A robot's wrist bends about one axis. This housing carries the free side of the moving fork, and encloses three gears.

Datum: the bend axis, z outward from the wrist's centre; x toward the fork's cross shaft.
- Bearing on the bend axis: 40 × 62 × 12 mm, z = 56 to 68. A 62 × 7 mm shaft seal lies inboard, from z = 48. A 45 mm retainer turns at z = 68 to 73.
- Fork: flat face at z = 56, a 39.9 mm boss 12 mm high at x = 84, and M6 threads at (86, ±33) and (104, ±47). From x = 116 a wall of the fork rises past the face. A 24 mm bearing lies flush in the boss's end, and the housing must hold it in; its shaft, 15 mm across with its spacer ring, goes on to the gear.
- Gears: 46 mm across, at x = 0, 42 and 84, z = 77 to 91. The middle one runs on a pressed 10 mm pin.
- A flat lid closes the outer side. Its M6 screws lie at the fork's four threads and at (-36, ±46) and (30, ±58).
- The wrist's fixed side has its face at z = 47, and a zero mark at x = -84, y = 0; the housing needs a mark in line with it when the wrist is straight.
- Radial load 1 kN, twice the weight of the 50 kg payload; the drive opposite takes the moments.
- Grease inside. 40 a year.

Bearing, boss and pin must lie true to each other, because they set the gears' centres. I mill the case from 6061 plate in two clampings, with all three bores in one piece. The zero mark in its edge is drilled afterwards.

The body runs from z = 56 to 93, and a 104 mm collar reaches in to 48 to hold the seal. One 61.99 mm bore, 20 mm deep, takes both seal and bearing. Beyond it a 48 mm opening clears the 45 mm retainer.

The fork's boss enters a 40 mm bore, so the boss carries the 1 kN at 1,000 / (40 × 12) = 2 MPa, and the screws' grip keeps the case from turning on it. Before they are tightened, their 6.6 mm holes let it turn slightly until the bearing lines up. Beyond the boss a 21 mm opening lets the shaft through, and its shoulder holds the 24 mm bearing in.

The gear pocket is a slot 50 mm wide with its floor at z = 74. It leaves 2 mm round the teeth and 3 mm below them. The pin's hole is blind, so no grease escapes there. Four M6 threads take the lid's other screws.

CAD program (CadQuery, mm):

```python
"""Side case. It encloses the three gears, and is also the fork's second cheek. z runs along the bend axis from the wrist's centre."""

import math
import cadquery as cq

LEAD = 0.8
SNUG = 0.01
MARK = (4, 3)
FORK_GAP = 56
CROSS_X = 84
BOSS_D = 40
BOSS_Y = 68
SIDE_FLOOR = 74
SIDE_TOP = 93
SIDE_R = 78
SIDE_END = 115
SIDE_COLLAR, SIDE_COLLAR_D = 48, 104  # it holds the seal
SIDE_BOLTS, SIDE_SCREWS = [(86, -33), (86, 33), (104, -47), (104, 47)], [(-36, -46), (-36, 46), (30, -58), (30, 58)]
BEARINGS = {"6908": (40, 62, 12)}
THREAD = {6: (1, 6.6, 11)}


def polar(r, angle):
    return r * math.cos(math.radians(angle)), r * math.sin(math.radians(angle))


def seat(x, z, *steps):
    """A machined seat, cut upwards from z: bores (diameter, depth), the first with a lead-in."""
    corners, top = [(0, 0)], 0
    for k, (d, depth) in enumerate(steps):
        corners += [(d / 2 + LEAD, 0), (d / 2, LEAD)] if k == 0 else [(d / 2, top)]
        corners.append((d / 2, depth))
        top = depth
    corners.append((0, top))
    return cq.Workplane("XZ", origin=(x, 0, z)).polyline(corners).close().revolve(360, (0, 0), (0, 1))


def housing(number):
    return BEARINGS[number][1] - SNUG


def zero_mark(x, z):
    """An axis stands at zero when the marks on its two links are in line."""
    d, depth = MARK
    return (
        cq.Workplane("XZ", origin=(x, 0, z))
        .polyline([(-depth, 0), (-depth, d / 2), (depth, d / 2), (depth + 0.3 * d, 0)])
        .close()
        .revolve(360, (0, 0), (1, 0))
    )


case = (
    cq.Workplane("XY", origin=(0, 0, FORK_GAP))
    .moveTo(*polar(SIDE_R, 82))
    .lineTo(SIDE_END, 62)
    .lineTo(SIDE_END, -62)
    .lineTo(*polar(SIDE_R, -82))
    .threePointArc((-SIDE_R, 0), polar(SIDE_R, 82))
    .close()
    .extrude(SIDE_TOP - FORK_GAP)
    .edges("|Z and >X")
    .fillet(12)
)
collar = cq.Workplane("XY", origin=(0, 0, SIDE_COLLAR)).circle(SIDE_COLLAR_D / 2).extrude(FORK_GAP - SIDE_COLLAR)
pocket = (
    cq.Workplane("XY", origin=(CROSS_X / 2, 0, SIDE_FLOOR))
    .slot2D(CROSS_X + 50, 50)
    .extrude(SIDE_TOP - SIDE_FLOOR)
)
case = case.union(collar).cut(pocket)

case = case.cut(
    seat(0, SIDE_COLLAR, (housing("6908"), BOSS_Y - SIDE_COLLAR), (48, SIDE_FLOOR - SIDE_COLLAR + 1))
).cut(
    seat(CROSS_X, FORK_GAP, (BOSS_D, BOSS_Y - FORK_GAP + 0.05), (21, SIDE_FLOOR - FORK_GAP + 1))
)

# Blind reamed hole; the drill goes a little deeper.
ream_depth = SIDE_FLOOR - FORK_GAP - 2
case = (
    case.copyWorkplane(cq.Workplane("XY", origin=(0, 0, SIDE_FLOOR)))
    .pushPoints([(CROSS_X / 2, 0)])
    .hole(10, ream_depth)
    .pushPoints([(CROSS_X / 2, 0)])
    .hole(9.8, ream_depth + 1)
)

# Tapped holes; a blind one is drilled two pitches deeper than its thread.
pitch, clearance = THREAD[6][:2]
case = (
    case.copyWorkplane(cq.Workplane("XY", origin=(0, 0, SIDE_TOP)))
    .pushPoints(SIDE_BOLTS)
    .hole(clearance)
    .pushPoints(SIDE_SCREWS)
    .hole(6, 13)
    .pushPoints(SIDE_SCREWS)
    .hole(6 - pitch, 13 + 2 * pitch)
)

result = case.cut(zero_mark(-SIDE_R, FORK_GAP + 8))
```
